A hand-turned titration pump screws onto its reagent bottle and stands on it; 4,000 bottles are needed a year, each holding 1 L in the standard size of 101 mm across and 225 mm high. Measured down from the rim, the pump's 45 x 4 mm collar thread covers the first 15 mm and a skirt with a 46 mm bore goes on to 23 mm, while a flat 42 mm flange seals on the rim, the tubes need a 30 mm mouth and the intake reaches a floor 220 mm down. The collar is tightened with up to 1.5 N·m, the inside is vented, and the liquid is water, ethanol, or acid or alkali up to 1 mol/L at 15 to 40 °C, with its level to be read in 100 mL steps.

The user must see the level, and nothing may taint the reagent, so I choose borosilicate glass, blown in a mould that also forms the thread, then annealed.

The body is 94 mm across inside, or 69.4 cm², so 100 mL stands 14.4 mm high. Marks from 100 to 800 mL are printed on the outside. They start 0.7 mm high to make up for the 5 mL lost in the rounded inner corner. A full litre ends about 150 mm above the bench, well below the mouth.

The rim is 41 mm outside and 30 mm inside, which leaves the flange a flat 5.5 mm wide to seal on. The bead under the thread is wider than the skirt's bore, so it stays about 1 mm below it and the flange reaches the rim first.

The inner floor lies 5 mm above the bench, giving the 220 mm depth. Underneath, the middle is raised 1.5 mm, so the bottle stands on a ring about 77 mm across and doesn't rock on a bulge.

The model, in CadQuery:

```python
"""Bottle. Z = 0 is the bench and the rim lies at Z = 225; only NECK_THREAD counts from the rim."""

from math import pi
import cadquery as cq

BOTTLE_D = 101
BOTTLE_H = 225
GLASS = 3.5
MOUTH_D = 30
GL45_D = 45
NECK_THREAD = (-18, -3)
BOTTLE_OUT = [(0, 1.5, 0), (30, 1.5, 20), (37, 0, 10), (BOTTLE_D / 2, 0, 12), (BOTTLE_D / 2, 144, 14), (42.5, 156.5, 1.5), (42, 159, 3), (22.3, 190.5, 14), (22.3, 196.5, 0.6),
              (24.7, 197.5, 1.5), (24.7, 200.5, 1.5), (21, 201.5, 1), (21, BOTTLE_H + NECK_THREAD[0] - 1.5, 0), (GL45_D / 2, BOTTLE_H + NECK_THREAD[0], 0),
              (GL45_D / 2, BOTTLE_H + NECK_THREAD[1], 0), (20.5, BOTTLE_H - 1.5, 0), (20.5, BOTTLE_H, 0)]  # r, z, corner radius
BOTTLE_IN = [(0, 5, 0), (BOTTLE_D / 2 - GLASS, 5, 9), (BOTTLE_D / 2 - GLASS, 143, 11), (18, 190, 16), (18, 208, 10), (MOUTH_D / 2, 216, 10), (MOUTH_D / 2, BOTTLE_H, 0)]

corners = BOTTLE_OUT + BOTTLE_IN[::-1]
section = cq.Sketch().polygon([c[:2] for c in corners + corners[:1]])
for r, z, radius in corners:
    if radius:
        section = section.vertices(cq.selectors.NearestToPointSelector((r, z, 0))).fillet(radius).reset()
bottle = cq.Workplane("XZ").placeSketch(section).revolve(360, (0, 0, 0), (0, 1, 0))

step = 100_000 / (pi * BOTTLE_IN[1][0] ** 2)
marks = (
    cq.Workplane("XZ")
    .pushPoints([(BOTTLE_D / 2, BOTTLE_IN[0][1] + 0.7 + step * i) for i in range(1, 9)])
    .rect(0.3, 0.6)
    .revolve(15, (0, 0, 0), (0, 1, 0))
)

result = bottle.union(marks)
```
